This piece turns on a robot's vertical axis and carries its shoulder. Datum: that axis, at the robot's foot; x right, y forward, z up.

- Below: a turning reducer case, seat z = 348, pilot 410, 18 M16 on 450.
- Shoulder axis along x at y = 350, z = 675. Reducer seat x = 108: pilot 340, 24 M12 on 368; 16 kN m peak. Its motor opposite, seat x = -40: pilot 180, four M12 on 215.
- Column motor, shaft down: y = -162.5, seat z = 440, same pattern. It drives a 265 mm gear in oil.
- Balance cylinder: 40 mm pin along x at y = -450, z = 606; its eye, 50 mm wide, is centred at x = 253 and pulls 54 kN.
- The link arm's rubber buffers strike it at x = 143, about 245 mm from the shoulder axis, at both ends of travel.
- Cables rise through a 90 mm tube on the axis.
- 800 a year.

Two reducers, two motors and a 54 kN pin must keep their places to each other, so one hollow casting holds them all. Ductile iron is stiff and tough, and sand cores form the cable room and gear case. Walls are nominally 17 mm.

The pin's boss stands out from the tail. Near x = 180 it is 92 mm across with a 40 mm bore: 54 kN × 73 mm bends it at about 54 MPa.

The buffers strike beside the gear case, not on it. A curved rib therefore ties the rear stop and the right wall to the case. On the floor a ramp 130 mm wide joins the foot ring to the gear case, so iron can feed that thick place while it freezes.

All seats carry 4 mm of stock or more and are milled from four sides. The reducer seats and the column motor's seat have rebates for O-rings, which keep the oil in.

The two M12 holes for lifting eyes are tapped 24 mm deep, because a DIN 580 eye has 20.5 mm of thread. In a hole tapped 17 mm deep its collar would stand 3.5 mm off the iron, and a slanting pull could bend it. The left one runs out through the 20 mm of iron over the shoulder motor; its eye still seats, with 0.5 mm of thread showing below.

The part in CadQuery (millimetres):

```python
"""Column."""

import math
import cadquery as cq

SHOULDER_OUT, SHOULDER_UP = 350, 675
RANGE = {"A1": (-185, 185), "A2": (-140, -5), "A3": (-120, 155), "A4": (-350, 350), "A5": (-122.5, 122.5), "A6": (-350, 350)}
STOCK = 4  # on the machined faces of castings
LEAD_IN = 0.5
REBATE_WIDTH = 3
REBATE_DEPTH = 1.6
PITCH = {3: 0.5, 4: 0.7, 5: 0.8, 6: 1, 8: 1.25, 10: 1.5, 12: 1.75, 16: 2, 20: 2.5, 24: 3}


class Holes:
    def __init__(self, at, spots, d, depth, kind="drill", through=False, pitch=None):  # kind: drill, tap
        self.at, self.spots, self.d, self.depth = at, spots, d, depth
        self.kind, self.through, self.pitch = kind, through, pitch


class Seat:
    def __init__(self, at, d, top, floor, kind="pocket"):  # a round milled place: face, pocket, fit (with a lead-in) or sealed (a fit under an O-ring's rebate)
        self.at, self.d, self.top, self.floor, self.kind = at, d, top, floor, kind


class Teeth:
    def __init__(self, module, count):
        self.module, self.count = module, count


def right(x, y=0, z=0):
    return cq.Plane((x, y, z), (0, 1, 0), (1, 0, 0))


def left(x, y=0, z=0):
    return cq.Plane((x, y, z), (0, 1, 0), (-1, 0, 0))


def rear(y, x=0, z=0):
    return cq.Plane((x, y, z), (1, 0, 0), (0, -1, 0))


def up(z, x=0, y=0):
    return cq.Plane((x, y, z), (1, 0, 0), (0, 0, 1))


def down(z, x=0, y=0):
    return cq.Plane((x, y, z), (1, 0, 0), (0, 0, -1))


def polar(radius, angle, centre=(0, 0)):
    return centre[0] + radius * math.cos(math.radians(angle)), centre[1] + radius * math.sin(math.radians(angle))


def facing(x, spot, angle):
    """The plane at x and spot (y, z) that looks along angle, counted about x from +y."""
    return cq.Plane((x, *spot), (1, 0, 0), (0, *polar(1, angle)))


def circle_of(count, diameter, start=None):
    """Evenly spaced spots; the first lies half a step from the x axis, or at start."""
    return tuple(polar(diameter / 2, (180 / count if start is None else start) + 360 * k / count) for k in range(count))


def oblong(u0, u1, v0, v1, r=0):
    return (u0, v0, r), (u1, v0, r), (u1, v1, r), (u0, v1, r)


def outline(sketch, points):
    """Draws the closed wire round corners (u, v) or (u, v, radius) on a workplane."""
    spots, rim = [cq.Vector(p[0], p[1]) for p in points], []
    for k, (point, here) in enumerate(zip(points, spots)):
        radius = point[2] if len(point) > 2 else 0
        if not radius:
            rim.append((here,))
            continue
        a, b = (spots[k - 1] - here).normalized(), (spots[(k + 1) % len(spots)] - here).normalized()
        half = a.getAngle(b) / 2
        back = radius / math.tan(half)
        rim.append((here + a * back, here + (a + b).normalized() * (radius / math.sin(half) - radius), here + b * back))
    sketch = sketch.moveTo(rim[0][-1].x, rim[0][-1].y)
    for corner, following in zip(rim, rim[1:] + rim[:1]):
        if (following[0] - corner[-1]).Length > 1e-6:
            sketch = sketch.lineTo(following[0].x, following[0].y)
        if len(following) == 3:
            sketch = sketch.threePointArc(following[1], following[2])
    return sketch.close()


def pad(at, points, z0, z1):
    return outline(cq.Workplane(at).workplane(offset=z0), points).extrude(z1 - z0)


def turn(profile, at=up(0)):
    """Revolves corners (diameter, z) or (diameter, z, radius) about the z axis of at."""
    half = cq.Workplane(cq.Plane(at.origin, at.xDir, -at.yDir))
    return outline(half, [(p[0] / 2, *p[1:]) for p in profile]).revolve(360, (0, 0, 0), (0, 1, 0))


def boss(at, d, z0, z1, edge=0):
    return turn([(0, z0), (d, z0), (d, z1, edge), (0, z1)], at)


def pins(at, spots, d, z0, z1):
    return cq.Workplane(at).workplane(offset=z0).pushPoints(spots).circle(d / 2).extrude(z1 - z0)


def pitch_of(holes):
    return holes.pitch or PITCH[holes.d]


def drill(part, *groups):
    """Under a blind thread the tap drill goes three pitches further."""
    tools = []
    for holes in groups:
        tools += pins(holes.at, holes.spots, holes.d, -holes.depth, 0).solids().vals()
        if holes.kind == "tap" and not holes.through:
            pitch = pitch_of(holes)
            tools += pins(holes.at, holes.spots, holes.d - pitch, -holes.depth - 3 * pitch, -holes.depth).solids().vals()
    return part.cut(cq.Workplane().newObject(tools))


def gauge_holes(at, wall):
    """The thread of a zeroing cartridge, and the way of its pin through a thick wall."""
    return [Holes(at, [(0, 0)], 8 - PITCH[8], wall, through=True), Holes(at, [(0, 0)], 8, 10, "tap", True)]


def mill(part, *seats):
    for seat in seats:
        d, top = seat.d, seat.top
        rim = top - REBATE_DEPTH * (seat.kind == "sealed")
        mouth = [(d, rim - LEAD_IN), (d + 2 * LEAD_IN, rim)] if seat.kind in ("fit", "sealed") else [(d, top)]
        rebate = [(d + 2 * REBATE_WIDTH, z) for z in (rim, top) if seat.kind == "sealed"]
        part = part.cut(turn([(0, seat.floor), (d, seat.floor), *mouth, *rebate, (0, top)], seat.at))
    return part


def is_cored(seat):
    return seat.d >= 70 and seat.top - seat.floor > 2 * STOCK


def core_out(part, *seats):
    """The larger seats are cast in, with stock on floor and wall."""
    for seat in filter(is_cored, seats):
        part = part.cut(boss(seat.at, seat.d - 2 * STOCK, seat.floor + STOCK, seat.top + STOCK + 1))
    return part


def section(z, points, wall):
    """A closed wire round corners (u, v, setback), each blended over its setback; inside a wall, by two facets."""
    spots, blends, edges = [cq.Vector(u, v, z) for u, v, _ in points], [], []
    for k, here in enumerate(spots):
        a, b = (here + (there - here) * min(points[k][2] / (there - here).Length, 0.48) for there in (spots[k - 1], spots[(k + 1) % len(spots)]))
        blends.append((a, here, b))
    for blend, following in zip(blends, blends[1:] + blends[:1]):
        curve = cq.Edge.makeBezier(list(blend))
        if wall:
            middle = curve.positionAt(0.5)
            edges += [cq.Edge.makeLine(blend[0], middle), cq.Edge.makeLine(middle, blend[2])]
        else:
            edges.append(curve)
        edges.append(cq.Edge.makeLine(blend[2], following[0]))
    return cq.Wire.assembleEdges(edges)


def even(rows, count):
    """Rows at even steps, on curves that pass through the given ones and never overshoot them."""
    steps = [math.hypot(b[0] - a[0], max(abs(v - u) for u, v in zip(a[1:3], b[1:3]))) for a, b in zip(rows, rows[1:])]
    rates = [[(v - u) / h for u, v in zip(a, b)] for a, b, h in zip(rows, rows[1:], steps)]
    slopes = [rates[0], *([2 * p * q / (p + q) if p * q > 0 else 0 for p, q in zip(a, b)] for a, b in zip(rates, rates[1:])), rates[-1]]
    for i in range(count):
        s, k = i * sum(steps) / (count - 1), 0
        while k < len(steps) - 1 and s > steps[k]:
            s, k = s - steps[k], k + 1
        t, h = s / steps[k], steps[k]
        yield [(1 + 2 * t) * (1 - t) ** 2 * a + t * (1 - t) ** 2 * h * p + t * t * (3 - 2 * t) * b + t * t * (t - 1) * h * q
               for a, b, p, q in zip(rows[k], rows[k + 1], slopes[k], slopes[k + 1])]


def body(rows, shape, wall=0, count=20):
    """A smooth solid through the sections that shape gives for the rows; with wall, the room inside it."""
    return cq.Workplane(obj=cq.Solid.makeLoft([shape(*row, wall) for row in even(rows, count)]))


BUFFER_HEIGHT = 30


class Motor:
    def __init__(self, spigot, circle, screw):
        self.spigot, self.circle, self.screw = spigot, circle, screw


MAIN_MOTOR = Motor(180, 215, 12)


def motor_screws(motor, at):
    return Holes(at, circle_of(4, motor.circle), motor.screw, motor.screw + 9, "tap")


class Reducer:
    def __init__(self, d, body, face, circle, screws, screw):
        self.d, self.body, self.face = d, body, face
        self.circle, self.screws, self.screw = circle, screws, screw


A1_GEAR = Reducer(490, 410, 120, 450, 18, 16)
A2_GEAR = Reducer(395, 340, 69, 368, 24, 12)


def case_screws(gear, at):
    return Holes(at, circle_of(gear.screws, gear.circle), gear.screw, gear.screw + 12, "tap")


BASE_TOP = 228
COLUMN_FOOT = BASE_TOP + A1_GEAR.face
A1_MOTOR_Z, COLUMN_FLOOR, GEAR_ROOF = 440, 426, 402
A1_WHEEL = Teeth(2.5, 104)
A1_TEETH = Teeth(2.5, 26)
A1_MOTOR_Y = -A1_WHEEL.module * (A1_WHEEL.count + A1_TEETH.count) / 2
SHOULDER = (SHOULDER_OUT, SHOULDER_UP)
CASE_X = 108  # where the shoulder reducer's case sits
A2_MOTOR_X = -40
PIVOT = (-450, 606)
PIVOT_X = 227
PIN_D, PIN_DEPTH = 40, 62  # of the counterbalance's pins
TAIL_Y, TAIL_INSIDE, HIP_Z = -500, -445, 470
TAIL_BOSS, TAIL_BOSS_D, TAIL_BOSS_X = (-360, 470), 80, (70, 162)
REAR_STOP_X = (96, 166)
A2_STOP_R = 243
COLUMN_WALL = 17
COLUMN_ROWS = [(362, -236, 236, -236, 236, -98, 98, -98, 138, 95), (395, -268, 305, -252, 240, -98, 105, -105, 145, 95),
               (430, -330, 375, -260, 222, -90, 125, -112, 145, 90), (470, -400, 430, -265, 172, -75, 150, -120, 130, 75),
               (520, -460, 476, -265, 160, -52, 156, -120, 115, 55), (580, -487, 510, -258, 160, -32, 157, -115, 105, 35),
               (680, -484, 530, -240, 160, -27, 157, -110, 100, 25), (815, -470, 480, -200, 160, -25, 157, -105, 100, 25)]
COLUMN_SKYLINE = [(-520, 678), (-420, 678, 100), (-290, 664, 500), (-90, 695, 500), (35, 730, 150), (125, 802, 60), (560, 802), (560, 900), (-520, 900)]
COLUMN_SCOOP = [(-18, 900), (-18, 672, 40), (-75, 590, 120), (-150, 540, 250), (-320, 490), (-320, 900)]
EAR_FACE = -RANGE["A2"][0]  # the direction of the link arm at its rear stop
CASE_RIB, RIB_START, RIB_SWEEP = [(44, 205), (44, 218), (98, 242), (150, 242), (150, 205)], EAR_FACE - 4, 68
BELLY_RAMP, BELLY_RAMP_X = [(230, COLUMN_FLOOR - 1), (322, COLUMN_FLOOR - 1), (322, 476)], (-30, 100)
BUFFER_DROP, STOP_ANGLE = 10, -RANGE["A2"][1] - 0.5
STOP_FACE = [polar(A2_STOP_R + side * 30, STOP_ANGLE - 90, polar(-BUFFER_DROP - BUFFER_HEIGHT, STOP_ANGLE, SHOULDER)) for side in (1, -1)]
A2_FACE, A2_MOTOR_FACE, A1_MOTOR_FACE = right(CASE_X, *SHOULDER), left(A2_MOTOR_X, *SHOULDER), up(A1_MOTOR_Z, 0, A1_MOTOR_Y)
REST_X, HIP_REST = A1_GEAR.d / 2, right(220, -42, 455)  # the casting lies on two cast rests and its flange, until they are milled off
EYE_TAPS = Holes(up(SHOULDER_UP + 220), [(131, 138), (-150, SHOULDER_OUT)], 12, 24, "tap")  # for lifting eyes with 20.5 of thread; the left one runs out over the motor
COLUMN_SEATS = [
    Seat(down(COLUMN_FOOT), 500, STOCK, 0, "face"), Seat(down(COLUMN_FOOT), A1_GEAR.body, 0, -22, "sealed"),
    Seat(down(GEAR_ROOF), 276, 32, 0), Seat(down(GEAR_ROOF), 110, 0, -12, "fit"), Seat(down(GEAR_ROOF), 94, -12, -46),
    Seat(A1_MOTOR_FACE, 250, 40, 0, "face"), Seat(A1_MOTOR_FACE, MAIN_MOTOR.spigot, 0, -5, "sealed"), Seat(A1_MOTOR_FACE, 78, -5, -80),
    Seat(A2_FACE, 420, 70, 0, "face"), Seat(A2_FACE, A2_GEAR.body, 0, -50, "sealed"), Seat(A2_FACE, 150, -50, -86),
    Seat(A2_FACE, 62, -86, -95, "fit"), Seat(A2_FACE, 50, -95, -108),
    Seat(HIP_REST, 36, REST_X - HIP_REST.origin.x, 0, "face"), Seat(right(PIVOT_X, *PIVOT), 96, REST_X - PIVOT_X, STOCK, "face"),
    Seat(right(PIVOT_X, *PIVOT), 110, STOCK, 0, "face"), Seat(right(PIVOT_X, *PIVOT), PIN_D, 0, -PIN_DEPTH, "fit"),
    Seat(A2_MOTOR_FACE, 270, STOCK, 0, "face"), Seat(A2_MOTOR_FACE, MAIN_MOTOR.spigot, 0, -46, "fit")]
A1_CASE_TAPS, A2_CASE_TAPS = case_screws(A1_GEAR, down(COLUMN_FOOT)), case_screws(A2_GEAR, A2_FACE)
TAIL_TAPS = Holes(rear(TAIL_Y), [(10, 575), (110, 575)], 10, 20, "tap")
HIP_TAPS = Holes(up(HIP_Z), [(200, -60), (200, -32)], 8, 16, "tap")
PIVOT_TAP = Holes(right(PIVOT_X - PIN_DEPTH), [PIVOT], 10, 14, "tap")
HOOD_TAP = Holes(rear(130), [(30, 740)], 10, 17, "tap")
CUFF_TAP = Holes(left(136, -5, 640), [(0, 0)], 10, 15, "tap")
COLUMN_BONDS = [Holes(at, [(0, 0)], 8, 22, "tap", True) for at in (left(139, 45, 695), right(164, 60, 548))]  # for the earth wires to base and link arm
COLUMN_OIL = [Holes(up(COLUMN_FLOOR), [(-110, 40)], 16, COLUMN_FLOOR - GEAR_ROOF, "tap", True, 1.5),
              *(Holes(facing(72, polar(220, a, SHOULDER), a), [(0, 0)], 16, 51, "tap", True, 1.5) for a in (90, -15, -60))]
A2_GAUGE_R, A2_GAUGE_ANGLE = 262, 150  # through the rear stop, toward the link arm
COLUMN_GAUGE = gauge_holes(left(96, *polar(A2_GAUGE_R, A2_GAUGE_ANGLE, SHOULDER)), 70)
COLUMN_DRAINS = Holes(down(368), [(-162, -216), (158, -300), (-30, 320), (90, 320)], 8.5, 112, through=True)
COLUMN_CLAMPING = Holes(right(170), [(-350, 600), (-120, 660), polar(285, EAR_FACE + 8, SHOULDER)], 8, 76, through=True)
COLUMN_HOLES = [A1_CASE_TAPS, A2_CASE_TAPS, motor_screws(MAIN_MOTOR, A1_MOTOR_FACE), motor_screws(MAIN_MOTOR, A2_MOTOR_FACE),
                TAIL_TAPS, HIP_TAPS, PIVOT_TAP, HOOD_TAP, CUFF_TAP, EYE_TAPS, *COLUMN_BONDS, *COLUMN_OIL, *COLUMN_GAUGE]


def column_section(z, y0, y1, x0, x1, tail0, tail1, flank, chamfer, blend, wall):
    slope = 1 + max(0, 560 - z) / 130  # the belly slopes, so its wall is wider in plan
    y0, y1, x0, x1 = max(y0 + wall * slope, TAIL_INSIDE if wall else y0), y1 - wall * slope, x0 + wall, x1 - wall
    tail0, tail1 = min(tail0 + wall / 2, -38 if wall else tail0), tail1 - wall
    return section(z, [(tail0, y0, blend), (tail1, y0, blend), (x1, flank, 150), (x1, y1 - chamfer, 150), (x1 - chamfer, y1, 150),
                       (x0 + chamfer, y1, 150), (x0, y1 - chamfer, 150), (x0, flank + wall / 2, 150)], wall)


def column_casting():
    axis = right(0, *SHOULDER)
    ear = cq.Plane(axis.origin, (0, *polar(1, EAR_FACE)), (1, 0, 0))
    room_rows = [(COLUMN_FLOOR, *COLUMN_ROWS[2][1:]), *COLUMN_ROWS[3:-1], (830, *COLUMN_ROWS[-1][1:])]
    room = cq.Workplane(obj=cq.Solid.makeLoft([column_section(*row, COLUMN_WALL) for row in room_rows], True))
    room = room.intersect(cq.Workplane(up(400, -350, -500)).box(700, 820, 600, centered=False))
    hood = (
        turn([(0, -320), (424, -320), (432, 0), (432, CASE_X), (424, CASE_X + STOCK), (0, CASE_X + STOCK)], axis)
        .cut(pad(rear(0), [(-190, 910), (-286, 650, 300), (-286, 440), (-400, 440), (-400, 910)], -700, 0))
        .cut(pad(rear(0), [(-236, 580, 30), (10, 580, 30), (10, 850, 30), (-184, 850, 30), (-236, 700, 60)], -SHOULDER_OUT, 0))
    )
    casting = (
        body(COLUMN_ROWS, column_section)
        .cut(pad(right(0), COLUMN_SKYLINE, -330, 330))
        .cut(pad(rear(0), COLUMN_SCOOP, -600, 600))
        .cut(pad(right(CASE_X + STOCK), [(326, 398), (620, 398), (620, 900), (200, 900), (200, 675), (326, 675)], 0, 200))  # the buffer's way
        .union(hood)
        .union(boss(right(0, *TAIL_BOSS), TAIL_BOSS_D, *TAIL_BOSS_X, edge=10))  # under the tail, with two noses beside it
        .union(pins(right(0), [(-420, 482), (-350, 436)], 30, 15, 50))
        .cut(room)
        .cut(boss(axis, 400, -330, 36))
        .union(turn([(0, A2_MOTOR_X - STOCK), (256, A2_MOTOR_X - STOCK), (262, 30), (278, 38), (420, 38), (420, CASE_X), (0, CASE_X)], axis))  # gear case
        .union(turn([(0, COLUMN_FOOT - STOCK), (A1_GEAR.d, COLUMN_FOOT - STOCK), (A1_GEAR.d, 392, 15), (400, 420), (0, 420)]))
        .cut(turn([(312, COLUMN_FLOOR + 1), (330, 397, 10), (424, 397, 10), (396, COLUMN_FLOOR + 1)]))  # gutter
        .union(pad(right(0), [(232, 400), *STOP_FACE, (326, 600), (126, 600), (178, 478, 150)], 96, 170))  # the forward stop
        .union(pad(right(0), BELLY_RAMP, *BELLY_RAMP_X))
        .union(boss(A1_MOTOR_FACE, 244, -50, STOCK))
        .cut(boss(A1_MOTOR_FACE, 164, -24, STOCK))
        .union(turn([(0, 138), (120, 138), (120, 160), (92, 180, 25), (88, PIVOT_X), (86, REST_X), (66, REST_X), (64, PIVOT_X + STOCK), (32, PIVOT_X + STOCK),
                     (30, PIVOT_X - PIN_DEPTH + STOCK), (0, PIVOT_X - PIN_DEPTH + STOCK)], right(0, *PIVOT)))
        .union(pad(ear, [(205, -19), (315, -19, 35), (300, 60, 40), (205, 85)], *REAR_STOP_X))  # the rear stop
        .union(outline(cq.Workplane(facing(0, SHOULDER, RIB_START + 90)), CASE_RIB).revolve(RIB_SWEEP, (0, 0, 0), (1, 0, 0)))
        .union(pad(rear(TAIL_Y), oblong(-10, 130, 555, 595, 12), -50, 0))
        .union(pad(up(COLUMN_SKYLINE[0][1]), oblong(0, 72, -477, -452, 6), -4, 4))  # the pad on the tail
        .union(pad(up(HIP_Z), oblong(150, 218, -80, -12, 12), -65, 0))
        .union(pins(HOOD_TAP.at, HOOD_TAP.spots, 32, -24, 0))
        .union(boss(CUFF_TAP.at, 40, -14, 0))
    )
    for tap in COLUMN_BONDS:
        casting = casting.union(boss(tap.at, 26, -10, 0, edge=2))
    casting = casting.union(boss(HIP_REST, 24, -10, REST_X - HIP_REST.origin.x))
    for spot, height in zip(EYE_TAPS.spots, (40, 14)):
        casting = casting.union(pins(EYE_TAPS.at, [spot], 38, -height, 0))
    casting = casting.cut(pad(right(120), oblong(-8, 72, 452, 516, 28), 0, 110))  # the harness leaves here
    for port in COLUMN_OIL[1:]:
        casting = casting.union(boss(port.at, 34, -12, 0, edge=2))
    return core_out(casting, *COLUMN_SEATS)


casting = column_casting()
column = mill(casting, *COLUMN_SEATS)
column = drill(column, *COLUMN_HOLES, COLUMN_DRAINS, COLUMN_CLAMPING)

result = column
```
